A mica heater, 195 x 157 mm and 1.5 mm thick, has to be pressed against the underside of a heating plate over its whole heated face, or its wire burns out where it lifts. Design the part that presses it.

With the origin at the heater's centre, eight M3 x 10 screws go up through it at (±38, ±33), (±85, 0) and (0, ±66), and should have at least 6 mm in the heating plate. Four M4 studs pass at (±70, ±66), and a ceramic spacer 10 mm across bears on your part round each of them. Together they carry the heated stack and its tubes, about 50 N. A thermal switch, a sensor, an earth lug and the heater's terminals hang down within 28 mm of the centre and need free space.

It sees 150 °C. Annual quantity is 1,000.

The part repeats the heater's outline, 195 x 157 mm, so that the mica is pressed right out to its edges. A 56 mm hole in the middle leaves the switch, sensor, earth lug and terminals free.

Aluminium sheet 5052 stands 150 °C, doesn't rust and evens out hot spots under the wire. It is laser cut and stays flat, with no bends.

At 1.5 mm thick, it and the heater take 3 mm of each M3 x 10 screw, and 7 mm remains for the thread. The eight screws spread the pressure over the face. Their holes are 3.4 mm and those for the studs 4.5 mm, so the spacers still bear on a full ring of metal. The 50 N goes straight through at those four places and doesn't bend the sheet.

CAD program (FreeCAD, mm):

```python
"""Pressure plate."""

import FreeCAD as App
import Part
from FreeCAD import Vector

SIDES = (-1, 1)


def corners(x, y):
    return [(i * x, j * y) for i in SIDES for j in SIDES]


PILLARS = corners(70, 66)
HEATER = (195, 157)
PRESSURE_T = 1.5
HEATER_SCREWS = corners(38, 33) + [(side * 85, 0) for side in SIDES] + [(0, side * 66) for side in SIDES]
HATCH_D = 56

plate = Part.makeBox(*HEATER, PRESSURE_T, Vector(-HEATER[0] / 2, -HEATER[1] / 2, 0))
plate = plate.makeFillet(3, [e for e in plate.Edges if e.BoundBox.ZLength > PRESSURE_T / 2])

holes = []
for places, d in (([(0, 0)], HATCH_D), (PILLARS, 4.5), (HEATER_SCREWS, 3.4)):
    for x, y in places:
        holes.append(Part.makeCylinder(d / 2, PRESSURE_T + 2, Vector(x, y, -1)))

result = plate.cut(holes)
Part.show(result)
```
